A servo motor drives a screw through an AT5 toothed belt. This is the pulley on the motor's shaft, 3,000 a year.

Let z = 0 be where the teeth begin, at the shaft's free end, with z toward the motor.
- Belt: AT5, 16 mm wide; 16 teeth on this pulley. The larger pulley has no side guides, so this one must hold the belt on track.
- Two steel guide discs are supplied: bore 20.7 mm, outside 28 mm, 0.8 mm thick. They must stay on for life.
- Shaft: 9.505 mm, a slip fit in a 9.525 mm bore, from z = 0 to the motor. It has a 3 x 3 x 16 mm key from z = 8.3 to 24.3, standing 1.2 mm out.
- Walls stand at z = -2.2 and 26.8; the second has an opening 38.2 mm wide round the shaft.
- Peak torque 1.78 N m, up to 5,400 rpm, reversing. The pulley must not creep along the shaft.
- 0 to 60 °C, dusty air.

AT5 toothed bar in 6061 comes with the teeth finished, so the pulley is sawn off, and its ends and bore are machined. The toothed face is 16.8 mm long, 0.8 mm more than the belt.

The guide discs sit on 20.6 mm spigots, below the tooth gaps' 21.6 mm floor, so they bear flat on the ends of the teeth. A thin lip outside each disc is staked over to 21.4 mm. That locks the discs without screws in the little room before the wall.

A 19.6 mm hub runs on to z = 25.8, 1 mm short of the front wall, and covers the whole key. At 1.78 N m the key's flank sees 374 N on about 1.2 x 10.5 mm, the set screw's hole already taken off, or 30 MPa, which aluminium bears. An M4 set screw at z = 21.8 presses on the key and stops the pulley creeping. The keyway is broached through, 1.4 mm deep, and both ends of the bore are chamfered.

CAD program (CadQuery, mm):

```python
"""Motor pulley."""

import math
import cadquery as cq

EDGE, BREAK = 0.5, 0.3  # lead-in chamfers, broken edges
M4 = (4, 0.7)
BELT_PITCH = 5
BELT_LAND = 0.62
GROOVE = (4.1, 2.7, 1.3)  # mouth, floor, depth
MOTOR_TEETH = 16
PULLEY_FACE = 16.8
HUB_D, HUB_END, HUB_SCREW_Z = 19.6, 25.8, 21.8  # motor pulley, from where its teeth begin
FLANGE_SPIGOT_D, LIP_D, LIP_T = 20.6, 21.4, 0.4  # a lip is staked over each of its flanges
PULLEY_FLANGE_T = 0.8
KEY_W = 3
KEY_RISE = 1.4
SHAFT_D = 9.525


def pitch_r(teeth):
    return teeth * BELT_PITCH / (2 * math.pi)


def turned(*points):
    """A solid turned about the Z axis, from (diameter, z) points."""
    return cq.Workplane("XZ").polyline([(d / 2, z) for d, z in points]).close().revolve(360, (0, 0), (0, 1))


def pulley_d(teeth):
    return 2 * (pitch_r(teeth) - BELT_LAND)


def toothed_bar(teeth, length):
    """A length of AT5 toothed bar."""
    mouth, floor, depth = GROOVE
    groove = (
        cq.Workplane("XY")
        .polyline([(0.1, mouth / 2), (-depth, floor / 2), (-depth, -floor / 2), (0.1, -mouth / 2)])
        .close()
        .extrude(length)
        .val()
    )
    grooves = (
        cq.Workplane("XY")
        .polarArray(pulley_d(teeth) / 2, 0, 360, teeth)
        .eachpoint(lambda loc: groove.moved(loc))
    )
    return cq.Workplane("XY").circle(pulley_d(teeth) / 2).extrude(length).cut(grooves)


def keyed_bore(d, z0, z1):
    bore = turned((0, z0), (d + 2 * BREAK, z0), (d, z0 + BREAK), (d, z1 - BREAK), (d + 2 * BREAK, z1), (0, z1))
    keyway = cq.Workplane("XY", origin=(0, 0, z0)).box(d / 2 + KEY_RISE, KEY_W, z1 - z0, centered=(False, True, False))
    return bore.union(keyway)


RIM_L = LIP_T * (LIP_D ** 2 - HUB_D ** 2) / (FLANGE_SPIGOT_D ** 2 - HUB_D ** 2)  # a lip before it is staked
PULLEY_NOSE = PULLEY_FLANGE_T + RIM_L

rear, front = -PULLEY_FLANGE_T, PULLEY_FACE + PULLEY_FLANGE_T
hub = turned(
    (0, -PULLEY_NOSE), (HUB_D, -PULLEY_NOSE),
    (HUB_D, rear - LIP_T), (LIP_D, rear - LIP_T), (LIP_D, rear),
    (FLANGE_SPIGOT_D, rear), (FLANGE_SPIGOT_D, front),
    (LIP_D, front), (LIP_D, front + LIP_T), (HUB_D, front + LIP_T),
    (HUB_D, HUB_END - EDGE), (HUB_D - 2 * EDGE, HUB_END), (0, HUB_END),
)
hub_screw = cq.Workplane("YZ", origin=(SHAFT_D / 2, 0, HUB_SCREW_Z)).circle(M4[0] / 2).extrude(HUB_D / 2)

result = (
    toothed_bar(MOTOR_TEETH, PULLEY_FACE)
    .union(hub)
    .cut(keyed_bore(SHAFT_D, -PULLEY_NOSE, HUB_END))
    .cut(hub_screw)
)
```
